If control fails, a robot's upper arm must be stopped at both ends of its swing. This fixed stop sits inside the joint and carries a bonded, replaceable crush block at each end.

Datum: the joint's axis, 0° at the stop's middle.

- Seat: a flat steel flange. Two M10 screws at ±15° and two 12 mm dowels at ±30°, all on radius 115 mm. The dowels' spacing may vary by a few tenths.
- Room: radius 106 to 140 mm, 29 mm deep.
- A lug on the arm, 1 to 22 mm from the flange and from radius 110 mm to the room's outer wall, comes to 54.3° on either side at the ends of the range.
- Each block fills 40° to 54° between radii 109 and 127 mm. Its dovetail has a 6 mm neck, 3 mm depth and 60° flanks.
- An overrun brings about 350 J, at up to 75 kN.
- A solid stop must end the swing within 3.5° past the range, where the arm's far end would touch the floor.
- 300 a year.

Everything happens in one plane, so the stop is a flat sector that is laser-cut from 20 mm C45. It spans radii 107 to 137 mm and 40° to each side, which leaves 1 mm inside and 3 mm outside.

Each end has a dovetail socket for the crush block, 0.1 mm larger all round for adhesive. A laser strays by more than that in 20 mm plate, so the sockets are wire-cut. Outside the block a horn runs on to 51.1°, between radii 129 and 137 mm. The lug first meets the block at 54°, crushes it by 2.9°, and then lands on the horn, 3.2° past the range. At radius 118 mm the crush is 6 mm long, so 350 J means about 58 kN on average.

The dowels take the blow. One has a reamed hole. The other has a slot that points at it and gives 0.5 mm each way, so their spacing needn't match. The lug strikes beyond the dowels, so at 75 kN the first may carry about 82 kN, 730 MPa in shear, which must be tested.

CAD program (CadQuery, mm):

```python
"""J2 stop."""

import math
import cadquery as cq

FIT = 0.03  # play of a dowel across its slot
DOWEL_TRAVEL = 0.5
CLEARANCE = {3: 3.4, 4: 4.5, 5: 5.5, 6: 6.6, 8: 9, 10: 11, 16: 18}


def polar(radius, *angles):
    return [(radius * math.cos(math.radians(a)), radius * math.sin(math.radians(a))) for a in angles]


def pm(value, middle=0):
    return middle - value, middle + value


CASE_SCREW, CASE_PCD = 10, 230
J2_STOP_DOWELS, J2_STOP_DOWEL = pm(30), 12  # the dowels' angles and diameter

# A steel sector about x, with a buffer dovetailed and bonded into each end. Screws hold it down, and dowels take the blow.
INNER, OUTER = 107, 137
HALF = 40  # degrees of steel to each side
THICK = 20
SCREWS = polar(CASE_PCD / 2, *pm(15))
DOWELS = polar(CASE_PCD / 2, *J2_STOP_DOWELS)
BUFFER = 14  # degrees beyond the steel
BUFFER_RADII = (109, 127)
DOVETAIL = (6, 3)  # neck, depth
J2_HORN, J2_CRUSH = 129, 2.9  # the horn's inner radius, and the degrees by which the block stands before it
DOVETAIL_ANGLE, DOVETAIL_PLAY = 60, 0.1  # the play is for the adhesive


def dovetail(play=0):
    """It stands on the x axis and points to -y."""
    neck, depth, middle = DOVETAIL[0] + 2 * play, DOVETAIL[1] + play, sum(BUFFER_RADII) / 2
    head = neck + 2 * depth / math.tan(math.radians(DOVETAIL_ANGLE))
    return (
        cq.Workplane("XY")
        .polyline([(middle - head / 2, -depth), (middle + head / 2, -depth), (middle + neck / 2, 0), (middle - neck / 2, 0)])
        .close()
        .extrude(THICK)
    )


def j2_stop_blank():
    tip = HALF + BUFFER - J2_CRUSH
    middle = (HALF + tip) / 2
    steel = (
        cq.Workplane("XY")
        .moveTo(*polar(INNER, -HALF)[0])
        .lineTo(*polar(J2_HORN, -HALF)[0])
        .threePointArc(*polar(J2_HORN, -middle, -tip))
        .lineTo(*polar(OUTER, -tip)[0])
        .threePointArc(*polar(OUTER, 0, tip))
        .lineTo(*polar(J2_HORN, tip)[0])
        .threePointArc(*polar(J2_HORN, middle, HALF))
        .lineTo(*polar(INNER, HALF)[0])
        .threePointArc(*polar(INNER, 0, -HALF))
        .close()
        .extrude(THICK)
    )
    socket = dovetail(DOVETAIL_PLAY).rotate((0, 0, 0), (0, 0, 1), HALF)
    return steel.cut(socket).cut(socket.mirror("XZ"))


blank = j2_stop_blank()

# For two dowels: the first places the piece, and the second only keeps it from turning.
slot = (
    cq.Workplane("XY", origin=(0, 0, -1))
    .pushPoints(DOWELS[1:])
    .slot2D(2 * DOWEL_TRAVEL + J2_STOP_DOWEL + FIT, J2_STOP_DOWEL + FIT, 90)
    .extrude(THICK + 2)
)

result = (
    blank.cut(slot)
    .faces(">Z")
    .workplane(origin=(0, 0, THICK))
    .pushPoints(SCREWS)
    .hole(CLEARANCE[CASE_SCREW])
    .faces(">Z")
    .workplane(origin=(0, 0, THICK))
    .pushPoints(DOWELS[:1])
    .hole(J2_STOP_DOWEL)
)
```
